A towing robot shows a green light at each rear corner, visible from behind and from the side. The light leaves through a notch in the tail cap, which has a 3 mm wall and an upright outer corner of 24 mm radius. The notch is 24 mm high with 4 mm corner radii; it starts 58 mm in from the side face, runs round the corner and stays open at the cap's front edge, 23 mm ahead of the rear face. An LED module of 26 x 14 mm, 8 mm deep, sits on the plate at that front edge, 36 mm in from the side face and level with the notch. Design the piece that fills the notch, for indoor use and 600 pieces a year.

The piece must pass light, sit flush in a rounded corner and hide the notch's edge. At 600 a year a mould would hardly pay, so it is printed in green translucent resin, which needs no draft.

The outer part follows the cap's corner and fills its 3 mm wall, with 0.5 mm of play around it. Behind it lies a flange 2 mm thick that follows the cap's inner face. It laps 6 mm above and below the notch and 8 mm past its inner end, which gives the adhesive an area and closes the gap from behind. The flange is translucent too, so the gap glows with the window. At the cap's front edge nothing laps the 0.5 mm gap to the plate, and a little stray light gets out there; neither harms a signal light. The window is thus 5 mm thick, and its back stays 10 mm clear of the LED module.

The shape is symmetrical about its middle height. Turned over, the right lens becomes the left one, so one print file serves both corners.

The part in CadQuery (millimetres):

```python
"""Tail lens. The right corner's lens about its middle height; turned over, it is the left one.
x points to the rear, with the cap's rear face at 690; y points to the right from the robot's middle, with the side face at 208."""

import cadquery as cq

HALF = 208                      # from the robot's middle to the side face
SEAM = 1
TAIL_X, TAIL_SEAM_X, TAIL_R = 690, 667, 24
SHELL_T = 3
TAIL_LENS_Y, TAIL_LENS_Z, TAIL_LENS_R = 150, (122, 146), 4

high = (TAIL_LENS_Z[1] - TAIL_LENS_Z[0]) / 2


def tail_body(inset, front=TAIL_SEAM_X - 20):
    """The tail's rounded body around the lens, about the lens's middle height."""
    return (
        cq.Workplane("XY", origin=(front, 0, 0))
        .box(TAIL_X - inset - front, 2 * (HALF - inset), 2 * high + 40, centered=(False, True, True))
        .edges("|Z and >X")
        .fillet(TAIL_R - inset)
    )


def tail_window(play=0.0):
    """The notch for a lens, about its middle height."""
    return (
        cq.Workplane("YZ", origin=(TAIL_SEAM_X + play, HALF, 0))
        .rect(2 * (HALF - TAIL_LENS_Y - play), 2 * (high - play))
        .extrude(TAIL_X + 1 - TAIL_SEAM_X - play)
        .edges("|X")
        .fillet(TAIL_LENS_R - play)
    )


flange = tail_body(SHELL_T).intersect(
    cq.Workplane("XY", origin=(TAIL_SEAM_X + SEAM / 2, TAIL_LENS_Y - 8, 0))
    .box(30, 80, 2 * high + 12, centered=(False, False, True))
)

result = (
    tail_body(0)
    .intersect(tail_window(SEAM / 2))
    .union(flange)
    .cut(tail_body(SHELL_T + 2))
)
```
